Front cover for a sewer camera's lamp, 200 a year. It holds four windows and closes the lamp against 10 m of water. Sizes are from the camera's axis.

- Lamp housing: flat face, 124 wide, from 74 above to 41 below, with sloping top corners.
- Four LED lenses, 9.9 across, on a 56 radius at 24 and 65 degrees either side of the top. They stand 1.6 proud of the housing's face.
- Glass windows: 12 across, 2 thick, bonded in from the front.
- A seal cord in the housing's face surrounds the LEDs, between radii 48.1 and 63.9.
- M2.5 threads in the housing: radius 67.5 at 0 and ±42 degrees, and at ±54 across, 7 below.
- A fixed flange 78 across sits on the same face, round the axis. The turning camera, 47 in radius, starts 5 in front of the face.

The thickness is squeezed from both sides. Behind, the lenses stand 1.6 mm proud and the glass is 2 mm thick; in front, the camera sweeps past at 5 mm. A 4 mm plate leaves 0.4 mm between lens and glass and 1 mm to the camera.

The plate follows the housing's outline and is cut away round the axis to a 46.5 mm arch, open at the bottom. That clears the fixed flange and still covers the seal cord by 1.6 mm.

Each window sits in a 12.1 mm pocket, 2 mm deep, on a ledge round a 10.3 mm opening. Water pressure therefore pushes the glass onto its seat. The five screws are sunk 2.5 mm, so their heads are flush and don't snag in the pipe. The camera never reaches them: they stay at least 52 mm from its axis.

It is milled from 6061 plate. The outer front edges have a 2 mm chamfer.

CAD program (build123d, mm):

```python
"""Lamp bezel. The camera's axis runs along x at z = 41; the housing's face is at x = -215, and the front looks toward -x."""

import math
from build123d import *

FORE = (-1, 0, 0)
AFT = (1, 0, 0)
FAR = (0, 1, 0)
UP = (0, 0, 1)
SIDES = (-1, 1)
CUT = Mode.SUBTRACT
CLEAR = {2: 2.4, 2.5: 2.9, 3: 3.4, 4: 4.5, 5: 5.5, 6: 6.6, 8: 9}
CAP_HEAD = {2: (3.8, 1.5), 2.5: (4.5, 2), 3: (5.5, 2.5), 4: (7, 3), 5: (8.5, 4), 6: (10, 5), 8: (13, 6)}  # ISO 4762: head, key
CAMERA_Z = 41
LAMP_FACE, LAMP_BEZEL_T, LAMP_ARCH, LAMP_EDGE = -215, 4, 46.5, 2
LAMP_LINE = [(33, 115, 14), (62, 80, 14), (62, 20, 10), (53, 0, 3)]  # the far half
LED_R = 56
LED_ANGLES = (-65, -24, 24, 65)
LAMP_GLASS = (12, 2)
LAMP_LENS = (9.9, 6.8)
LAMP_SCREW_R, LAMP_SCREW_ANGLES = 67.5, (-42, 0, 42)
LAMP_SCREWS = [(LAMP_SCREW_R * math.sin(math.radians(a)), CAMERA_Z + LAMP_SCREW_R * math.cos(math.radians(a))) for a in LAMP_SCREW_ANGLES] + [(s * 54, 34) for s in SIDES]


def at(point, way=UP, spin=0):
    """A place whose z runs along way."""
    return Plane(point, x_dir=FAR if way[0] else AFT, z_dir=way).location * Rot(0, 0, spin)


def polar(radius, angle):
    return radius * math.cos(math.radians(angle)), radius * math.sin(math.radians(angle))


def on_x(x, spots, lift=0):
    return [(x, y, z + lift) for y, z in spots]


def outline(points):
    """A closed outline through (u, v) or (u, v, corner radius)."""
    turn = sum(p[0] * q[1] - q[0] * p[1] for p, q in zip(points, [*points[1:], points[0]]))
    with BuildSketch() as sketch:
        Polygon(*[p[:2] for p in (points if turn > 0 else points[::-1])], align=None)
        for u, v, radius in (p for p in points if len(p) > 2 and p[2]):
            fillet(sketch.vertices().sort_by_distance((u, v, 0))[0], radius)
    return sketch.sketch


def mirrored(half):
    return [*half, *[(-p[0], *p[1:]) for p in half[::-1]]]


def slot(start, end, width):
    with BuildSketch() as sketch:
        SlotCenterPoint((Vector(start) + Vector(end)) / 2, end, width)
    return sketch.sketch


def pad(sketch, axis, start, end, mode=Mode.ADD):
    """Extrudes a sketch between two places along an axis; it is drawn in (y, z), (x, z) or (x, y)."""
    plane, way = {"x": (Plane.YZ, AFT), "y": (Plane.XZ, FAR), "z": (Plane.XY, UP)}[axis]
    extrude(Pos(Vector(way) * min(start, end)) * plane.location * sketch, abs(end - start), dir=way, mode=mode)


def corners(profile):
    """(radius, z) of a turned section that is given as (diameter, z) or (diameter, z, chamfer)."""
    points, out = [Vector(p[0] / 2, p[1]) for p in profile], []
    for k, (point, given) in enumerate(zip(points, profile)):
        near = (points[k - 1], points[(k + 1) % len(points)])
        out += [point + (q - point).normalized() * given[2] for q in near] if len(given) > 2 else [point]
    return [(p.X, p.Y) for p in out]


def turned(profile):
    with BuildPart() as part:
        revolve(Plane.XZ * outline(corners(profile)), Axis.Z)
    return part.part


def holes(points, way, profile):
    """Holes of one section, given as (diameter, depth), in the face that looks along way."""
    tool = turned([(0, 0), *[(d, -depth) for d, depth in profile], *([(0, -profile[-1][1])] if profile[-1][0] else [])])
    with Locations(*[at(p, way) for p in points]):
        add(tool, mode=CUT)


def counterbored(points, way, thread, sink, depth):
    head = CAP_HEAD[thread][0] + (0.5 if thread < 3 else 1)
    holes(points, way, [(head, 0), (head, sink), (CLEAR[thread], sink), (CLEAR[thread], depth)])


def on_led_arc(angles):
    return [(u, v + CAMERA_Z) for u, v in (polar(LED_R, 90 - a) for a in angles)]


front, (glass, seat), window = LAMP_FACE - LAMP_BEZEL_T, LAMP_GLASS, LAMP_LENS[0] + 0.4
with BuildPart() as part:
    pad(outline(mirrored(LAMP_LINE)), "x", front, LAMP_FACE)
    chamfer(part.faces().sort_by(Axis.X)[0].edges(), LAMP_EDGE)
    pad(slot((0, -CAMERA_Z), (0, CAMERA_Z), 2 * LAMP_ARCH), "x", front, LAMP_FACE, CUT)
    holes(on_x(front, on_led_arc(LED_ANGLES)), FORE, [(glass + 2, 0), (glass + 0.1, 0.95), (glass + 0.1, seat), (window, seat), (window, LAMP_BEZEL_T)])
    counterbored(on_x(front, LAMP_SCREWS), FORE, 2.5, 2.5, LAMP_BEZEL_T)

result = part.part
```
